Main switch and charge socket need a mount behind a window in a robot's skirt. Datum: the robot's vertical axis, and the top of the steel deck.

The deck is 3 mm thick, ends 212 mm behind the axis, and has two M4 threads 188 mm behind it, 60 mm apart. The skirt's window is 80 wide and 34 high, centred 47 mm above the deck. The skirt's outer face there is 222 mm behind the axis and leans forward 14.4 degrees. At deck level its inner face is at 232 mm.

The switch has a 19 mm thread and a 22 mm head that stands 4 mm proud. The socket has a 16 mm thread and stands 6 mm proud. Neither may reach past the skirt's face, where passing beds would hit it. Both are fixed with nuts from behind. A plug is pushed in with up to 50 N. 500 a year.

One bent sheet can be both foot and face. I use 2 mm mild steel, laser-cut, bent once and zinc plated.

The face leans with the skirt and lies 9 mm inside its outer surface. The skin curves away to the sides, but the socket, the taller of the two, still stays at least 1 mm below it and the switch 3 mm. The sheet is 92 mm wide, more than the window, so no gap shows at the sides.

To follow the slope down to the deck, the foot runs about 12 mm past the deck's edge before it turns up. It still clears the skirt. Two 4.5 mm holes take its screws.

Pushing a plug bends the sheet at its heel: 50 N × 48 mm = 2.4 N m on 92 × 2² / 6 = 61 mm³, or 39 MPa. Mild steel takes that without a stiffening flange.

The holes, 19.2 and 16.2 mm, are 40 mm apart.

CAD program (FreeCAD, mm):

```python
"""Service panel. Carries the main switch and the charge socket behind the rear skirt's window.
The origin is on the robot's axis at floor level, 228 mm below the deck's top; Y points to the robot's back, Z up."""

import math
import FreeCAD as App
import Part
from FreeCAD import Vector

SKIRT_HEM, SKIRT_KNEE, SKIRT_SLOPE = (265, 132), (180, 480), 9  # radius and height of the hem and of the flare's end
PLATE_Z = 70
PLATE_T = 5
SHEET_T = 2
PLATE_TOP = PLATE_Z + PLATE_T
POST_L = 150
DECK_T = 3
DECK_TOP = PLATE_TOP + POST_L + DECK_T
PANEL_Z = 275
PANEL_W = 92
PANEL_SUNK = 9
PANEL_X = 20
PANEL_SCREWS = [(30, 188), (-30, 188)]


def sin(degrees):
    return math.sin(math.radians(degrees))


def cos(degrees):
    return math.cos(math.radians(degrees))


def on_skirt(z):
    """The point at this height on the back of the skirt's flare, the way up the slope and the way out of the skirt."""
    (hem_r, hem_z), (knee_r, knee_z) = SKIRT_HEM, SKIRT_KNEE
    flare = 2 * math.degrees(math.atan2(hem_r - knee_r, knee_z - hem_z)) - SKIRT_SLOPE
    radius = math.hypot(hem_r - knee_r, knee_z - hem_z) / (2 * sin((flare - SKIRT_SLOPE) / 2))
    centre_r, centre_z = hem_r + radius * cos(flare), hem_z + radius * sin(flare)
    slope = math.degrees(math.asin((centre_z - z) / radius))
    spot = Vector(0, centre_r - radius * cos(slope), z)
    return spot, Vector(0, -sin(slope), cos(slope)), Vector(0, cos(slope), sin(slope))


def bent(start, corner, end, t):
    """The edge view of a bent sheet with this middle line; the inside radius is one thickness."""
    ways = [(corner - start).normalize(), (end - corner).normalize()]
    lefts = [Vector(1, 0, 0).cross(way) for way in ways]
    inward = (ways[1] - ways[0]).normalize()
    centre = corner + inward * (1.5 * t / math.cos(ways[0].getAngle(ways[1]) / 2))
    inside = [centre - way * t for way in (lefts[0], inward, lefts[1])]
    outside = [centre - way * (2 * t) for way in (lefts[0], inward, lefts[1])]
    start_in, start_out = start + lefts[0] * (t / 2), start - lefts[0] * (t / 2)
    end_in, end_out = end + lefts[1] * (t / 2), end - lefts[1] * (t / 2)
    return Part.Face(Part.Wire([
        Part.makeLine(start_in, inside[0]),
        Part.Arc(*inside).toShape(),
        Part.makeLine(inside[2], end_in),
        Part.makeLine(end_in, end_out),
        Part.makeLine(end_out, outside[2]),
        Part.Arc(*reversed(outside)).toShape(),
        Part.makeLine(outside[0], start_out),
        Part.makeLine(start_out, start_in),
    ]))


spot, up, out = on_skirt(PANEL_Z + 3)
middle, low = spot - out * (PANEL_SUNK + SHEET_T / 2), DECK_TOP + SHEET_T / 2
heel, tip = middle + up * ((low - middle.z) / up.z), middle + up * 26

view = bent(Vector(0, PANEL_SCREWS[0][1] - 10, low), heel, tip, SHEET_T)
view.translate(Vector(-PANEL_W / 2, 0, 0))
panel = view.extrude(Vector(PANEL_W, 0, 0))

holes = [Part.makeCylinder(4.5 / 2, SHEET_T + 2, Vector(x, y, DECK_TOP - 1)) for x, y in PANEL_SCREWS]
for d, x in [(19.2, PANEL_X), (16.2, -PANEL_X)]:
    holes.append(Part.makeCylinder(d / 2, 2 * SHEET_T, middle + Vector(x, 0, 0) - out * SHEET_T, out))

result = panel.cut(holes)
Part.show(result)
```
